An electrical box has one open side, 600 mm wide and 540 high, shut by a flat cover of 600 × 538. The gasket seals that joint against dust. Along the top and bottom the box has flat rims 26 mm wide; along the two upright sides there is only the edge of a 2 mm sheet, flush with the outside. Six M5 screws pull the cover to 2 mm from the rim. From the middle they lie at 0 and ±260 across and at ±254 up and down. The cover comes off for service, and the gasket must stay on it. Yearly need: 30.

Soft foam, 3 mm thick, closes to the 2 mm gap: a squeeze of one third, which takes up a slightly wavy cover and hardly bends it between the screws along the top and bottom, 260 mm apart. Up the sides the screws are 508 mm apart, but there only the sheet's 2 mm edge presses on the foam. With a foam that pushes back with 5 kPa at this squeeze, that is 0.01 N/mm, or 5 N a side. A strip of 2 mm steel cover 100 mm wide bows by about 0.6 mm under it, which leaves 0.4 mm of squeeze; so the foam must be no firmer than that.

Nothing but the fitter stops the screws at 2 mm, which at 0.8 mm a turn is one and a quarter turns past the first touch of the foam. Left there, each is held by only about 25 N from the foam and can shake loose; turned tight, it crushes the foam. So the gasket as drawn does not keep the 2 mm. Its six screw holes must grow from 6.5 to 10 mm, and each take two M5 washers, 10 mm across and 1 mm thick, glued to the cover. The screws are then tightened against these, and at least 5 mm of foam is left round each hole.

The frame is cut in one piece, so there are no corner joints to leak. Its outside follows the cover, 600 × 538. Along the top and bottom it is 25 mm wide and ends level with the inner edge of the rims. That leaves foam all round the six screw holes, which are 6.5 mm. Along the sides it is 10 mm wide; only 2 mm of that meets the sheet's edge, and the rest gives area for glue and lets the edge sink in.

It is cut by laser from sheet, so 30 a year need no die, and glued to the cover.

The model, in CadQuery:

```python
"""Cover gasket."""

import cadquery as cq

SIDES = (-1, 1)  # bottom and top
CLEAR = {4: 4.5, 5: 5.5, 6: 6.6, 8: 9, 10: 11, 12: 13.5}
FRONT = -460
BOX_BACK = 140
BOX_Z = (80, 620)
GASKET_T = 3
GASKET_W = 10
BOX_H = BOX_Z[1] - BOX_Z[0]
BOX_LIP = 26
COVER_SCREWS = [(u, s * (BOX_H / 2 - 16)) for u in (-260, 0, 260) for s in SIDES]


opening = (
    cq.Workplane("XY")
    .rect(BOX_BACK - FRONT - 2 * GASKET_W, BOX_H - 2 * BOX_LIP)
    .extrude(GASKET_T)
    .edges("|Z")
    .fillet(3)
)

gasket = (
    cq.Workplane("XY")
    .rect(BOX_BACK - FRONT, BOX_H - 2)
    .extrude(GASKET_T)
    .edges("|Z")
    .fillet(3)
    .cut(opening)
    .faces(">Z")
    .workplane(origin=(0, 0, GASKET_T))
    .pushPoints(COVER_SCREWS)
    .hole(CLEAR[5] + 1)
)

result = gasket
```
